Four cap holders ride together on an indexing plate, and this block carries them. Measured from its centre, which lies 340 mm from the plate's axis, the holders sit at ±22.5 and ±67.5 mm along a straight line; each has a shank of 30.04 mm diameter, 14 mm long, under a 36 mm flange. The plate offers 6 mm dowels standing 8 mm high at (45, -19) and (-45, 19), and M6 threads at (45, 19) and (-45, -19). A forming tool presses each holder down with 260 N. Worn sets must be exchanged without realigning. The plate has a radius of 400 mm. 288 blocks a year.

Exchange without realigning means that the block must find its place on the dowels alone. One dowel enters a reamed 6 mm hole. The other enters a slot 6.02 mm wide that points at the first and has 1 mm of room each way, so it fixes the angle but tolerates error in the dowels' distance. The slot is 11 mm deep, for the 8 mm by which the dowel stands up.

The block is milled from 6061 plate, light because it is started and stopped at every index. The four 30 mm bores are reamed, so the shanks press in 0.04 mm tight. Outside the bore's 0.5 mm lead-in, each flange spreads 260 N over 263 mm², about 1 MPa. A thickness of 20 mm holds the whole 14 mm shank and sinks the M6 heads by 7 mm. At 184 x 56 mm the block surrounds all flanges and stays on the plate.

CAD program (build123d, mm):

```python
"""Nest block."""

import itertools
from build123d import *

UP = (0, 0, 1)
DOWN = (0, 0, -1)


def pm(size):
    return -size, size


def grid(x, y, z=0):
    """Every point with one of these x, y and z."""
    return list(itertools.product(*(v if isinstance(v, (tuple, list)) else (v,) for v in (x, y, z))))


def level(points, z, x=0, y=0):
    """The same pattern on another face, shifted by x and y."""
    return [(p[0] + x, p[1] + y, z) for p in points]


CLEAR = {3: 3.4, 4: 4.5, 5: 5.5, 6: 6.6, 8: 9, 10: 11, 12: 13.5}
COUNTERBORE = {3: 6.5, 4: 8, 5: 10, 6: 11, 8: 15, 10: 18}
LEAD_IN = 0.5
DOWEL_ROOM, DOWEL_PLAY, BLIND_SLOT = 1, 0.02, 11  # a dowel's room each way along its slot, its play across, and a blind slot's depth
LANE = 45
LANES = tuple(LANE * (k - 1.5) for k in range(4))
NEST_L = 184
NEST_W = 56
NEST_T = 20
NEST_SPIGOT = 30
NEST_SCREWS, NEST_DOWELS = [(LANE, 19, 0), (-LANE, -19, 0)], [(LANE, -19, 0), (-LANE, 19, 0)]
FEATURES = []  # each feature as it is cut, for the shop's programs


def feature(kind, **sizes):
    FEATURES.append(dict(sizes, kind=kind))


def bosses(points, d, length, way=UP, mode=Mode.ADD):
    with Locations(*(Plane(p, z_dir=way) for p in points)):
        Cylinder(d / 2, length, align=(Align.CENTER, Align.CENTER, Align.MIN), mode=mode)


def holes(points, d, depth, way=DOWN, kind="drill", lead=0, **more):
    """lead: the width of the chamfer at the mouth."""
    bosses(points, d, depth, way, Mode.SUBTRACT)
    if lead:
        with Locations(*(Plane(p, z_dir=way) for p in points)):
            Cone(d / 2 + lead, d / 2 - 1, lead + 1, align=(Align.CENTER, Align.CENTER, Align.MIN), mode=Mode.SUBTRACT)
    feature(kind, points=points, d=d, depth=depth, way=way, lead=lead, **more)


def reamed(points, d, depth, way=DOWN, lead=LEAD_IN, blind=False):
    holes(points, d, depth, way, "ream", lead, blind=blind)


def counterbored(points, m, depth, way=DOWN, sink=None):
    holes(points, CLEAR[m], depth, way)
    holes(points, COUNTERBORE[m], sink or m + 1, way, "counterbore")


def shape(corners, r=0):
    """A flat outline, its corners rounded by r."""
    with BuildSketch() as face:
        Polygon(*corners, align=None)
        if r:
            fillet(face.vertices(), r)
    return face.sketch


def oblong(x, y, r=0):
    return shape([(x[0], y[0]), (x[1], y[0]), (x[1], y[1]), (x[0], y[1])], r)


def plate(outline, t):
    extrude(outline, t, dir=UP)
    feature("plate", outline=outline, t=t)


def dowel_slot(at, datum, d, depth, way=DOWN, blind=False):
    """Its flanks clock the piece on a dowel. It points at the datum, the bore that locates the piece, so their distance is free."""
    with BuildSketch(Plane(at, x_dir=Vector(at) - Vector(datum), z_dir=way)) as slot:
        SlotCenterToCenter(2 * DOWEL_ROOM, d + DOWEL_PLAY)
    extrude(slot.sketch, depth, mode=Mode.SUBTRACT)
    with BuildSketch(*slot.workplanes) as mouth:
        SlotCenterToCenter(2 * DOWEL_ROOM, d + DOWEL_PLAY + 2 * LEAD_IN)
    extrude(mouth.sketch, LEAD_IN, taper=45, mode=Mode.SUBTRACT)
    feature("slot", points=[at], outline=slot.sketch, d=d, depth=depth, way=way, lead=LEAD_IN, blind=blind)


datum, clock = NEST_DOWELS
with BuildPart() as part:
    plate(oblong(pm(NEST_L / 2), pm(NEST_W / 2), 5), NEST_T)
    reamed(grid(LANES, 0, NEST_T), NEST_SPIGOT, NEST_T)
    reamed([datum], 6, NEST_T, UP)
    dowel_slot(clock, datum, 6, BLIND_SLOT, UP, blind=True)
    counterbored(level(NEST_SCREWS, NEST_T), 6, NEST_T)

result = part.part
```
